An open-ended toothed belt pulls a case packer's mast to and fro. This part holds both belt ends to the mast's saddle.
- Belt: 50 mm wide, 8 mm pitch; its teeth are 5 mm wide and 3.6 mm high.
- The belt's back lies in a channel 51 mm wide in a seat 84 × 160 mm, teeth facing this part. The two ends meet at mid-length.
- Four M8 screws, on 66 × 112 mm about the seat's centre, pass through this part and the seat into threads in the saddle.
- Belt force: up to 3,500 N, reversing every few seconds.
- The belt must be re-tensioned and replaced without special tools.
- 40 needed a year.

Friction alone is a poor hold on a belt that reverses all day, so the clamp engages the teeth. It is a C45 plate, 84 × 160 × 15 mm, matching the seat.

Twenty round-bottomed grooves cross it at 8 mm pitch, ten for each belt end. At 3,500 N each tooth takes 350 N. Milling suits the grooves: they run straight across the full width, so one cutter makes them all in one setting, and forty a year would not repay a special tool.

The four 9 mm holes leave 57 mm clear between them, so the 50 mm belt passes uncut. The lands outside the belt rest on the seat's rims. The screws therefore draw metal onto metal and do not lose their tension as the belt settles.

CAD program (CadQuery, mm):

```python
"""Transfer clamp."""

import cadquery as cq

CLEAR = {4: 4.5, 5: 5.5, 6: 6.6, 8: 9, 10: 11, 12: 13.5, 14: 15.5, 16: 17.5}
BELT_PITCH = 8
CLAMP_W, CLAMP_L, CLAMP_T, CLAMP_BOLTS = 84, 160, 15, (66, 112)
TOOTH_W = 5
TOOTH_H = 3.6


def row(count, pitch, mid=0):
    return [mid + (k - (count - 1) / 2) * pitch for k in range(count)]


TEETH = row(CLAMP_L // BELT_PITCH, BELT_PITCH)

hole = CLEAR[8]

teeth = (
    cq.Workplane("YZ")
    .pushPoints([(y, CLAMP_T) for y in TEETH])
    .slot2D(2 * TOOTH_H, TOOTH_W, 90)
    .extrude(CLAMP_W / 2, both=True)
)

result = (
    cq.Workplane("XY")
    .box(CLAMP_W, CLAMP_L, CLAMP_T, centered=(True, True, False))
    .faces(">Z")
    .workplane()
    .rect(*CLAMP_BOLTS, forConstruction=True)
    .vertices()
    .hole(hole)
    .cut(teeth)
)
```
